240 a year: the rear end of a small brushless motor, which holds the bearing that locates the rotor, and an angle sensor. Dry, indoors.

Distances run backward from the stator's rear face. The motor's can has an 18.00 bore and ends at 9.4. Windings 15.8 across stand out to 2.0. The 3 × 7 × 3 bearing has its front face at 2.4; the shaft's magnet ends at 8.1.

The sensor board, 12.2 across, lies against the rear at 9.4, centred on the shaft. Its parts face forward, 0.9 high, within a 9 mm circle centred 2.3 off the axis, away from the set screw. Its two M1.6 screws sit at radius 4.4, 28° either side of the set screw's direction.

That M2.5 set screw comes radially through the can at 4.1, and takes the motor's 60 mN m. Three 0.7 mm leads leave through a 3.2 wide slot in the can, 90° clockwise from it seen from the front.

Rotor and stator must share one axis, so the outside and the bearing's seat are turned in one chucking from 6061. At 17.98 mm the shield slides into the can with 0.01 mm to spare all round, and is bonded there.

A rim with a 16.3 mm bore reaches forward to the stator and clears the windings by 0.25 mm. Its floor, at 2.4, stays 0.4 behind them. The bearing is bonded in a 7.02 mm seat against a ledge with a 5.8 mm hole, so the rotor is located here.

Behind the ledge a 9.4 mm recess, 1.4 deep and set 2.3 mm off centre, takes the sensor's parts and leaves full metal for the two M1.6 threads. A notch 3.2 mm wide in the rim lets the leads out.

The set screw's tip sits in a flat dimple 0.8 mm deep. At that radius the motor's peak is only 60 / 8.2 = 7.3 N, so one screw is enough.

The part in CadQuery (millimetres):

```python
"""Rear shield. Holds the rear bearing and the encoder board. The set screw's tip passes the can and sits in its dimple, and the winding's leads leave by the notch in its rim.
z = 0 is the motor's front face, 16.9 in front of the stator's rear face, and z rises toward the front. The set screw comes in from +x."""

import math
import cadquery as cq

SHIELD_D = 17.98
RIM_BORE = 16.3
STACK_REAR = -16.9
REAR_BEARING = -19.3
MOTOR_REAR = -26.3
MOTOR_SCREW_Z = -21
DIMPLE_R = 8.2
RIM_NOTCH = 3.2
ENCODER_SCREW_R = 4.4
ENCODER_SCREW_ANGLE = 28
B683 = (3, 7, 3)
PITCH = {1.6: 0.35}
LEAD_IN = 0.3
GLUE_GAP = 0.02


def polar(radius, angle):
    return radius * math.cos(math.radians(angle)), radius * math.sin(math.radians(angle))


def stepped(start, *steps, lead=LEAD_IN):
    """The (radius, z) line of a shaft, from steps (diameter, end), with a chamfer at both ends; lead is negative for a bore."""
    line = []
    for d, end in steps:
        line += [(d / 2, start), (d / 2, end)]
        start = end
    (r0, z0), (r1, z1) = line[0], line[-1]
    return [(r0 - lead, z0), (r0, z0 + abs(lead)), *line[1:-1], (r1, z1 - abs(lead)), (r1 - lead, z1)]


def turned(points):
    """Revolves a closed (radius, z) outline about the z axis."""
    return cq.Workplane("XZ").polyline(points).close().revolve(360, (0, 0, 0), (0, 1, 0))


def tapped(d, depth):
    """The cutter of a tapped hole that rises from z = 0, with its core drilled two pitches deeper."""
    core = (d - PITCH[d]) / 2
    drill_depth = depth + 2 * PITCH[d]
    tip = drill_depth + core * math.tan(math.radians(20))
    return turned([(0, 0), (d / 2, 0), (d / 2, depth), (core, depth), (core, drill_depth), (0, tip)])


ENCODER_SCREWS = [polar(ENCODER_SCREW_R, way * ENCODER_SCREW_ANGLE) for way in (-1, 1)]
REAR_SHIELD_OUTSIDE = stepped(MOTOR_REAR, (SHIELD_D, STACK_REAR), lead=0.15)
REAR_SHIELD_INSIDE = [
    *stepped(MOTOR_REAR, (5.8, REAR_BEARING - B683[2]), (B683[1] + GLUE_GAP, REAR_BEARING), lead=-LEAD_IN),
    (RIM_BORE / 2, REAR_BEARING),
    (RIM_BORE / 2, STACK_REAR),
]

rim_notch = (
    cq.Workplane("XY", origin=(0, -SHIELD_D, REAR_BEARING))
    .box(RIM_NOTCH, SHIELD_D, STACK_REAR - REAR_BEARING, centered=(True, False, False))
)
encoder_recess = cq.Workplane("XY", origin=(-2.3, 0, MOTOR_REAR)).circle(9.4 / 2).extrude(1.4)
set_screw_hole = cq.Workplane("YZ", origin=(DIMPLE_R, 0, MOTOR_SCREW_Z)).circle(2.7 / 2).extrude(SHIELD_D / 2)

shield = turned(REAR_SHIELD_OUTSIDE + REAR_SHIELD_INSIDE[::-1]).cut(rim_notch).cut(encoder_recess)
for x, y in ENCODER_SCREWS:
    shield = shield.cut(tapped(1.6, 2.75).translate((x, y, MOTOR_REAR)))
shield = shield.cut(set_screw_hole)

result = shield
```
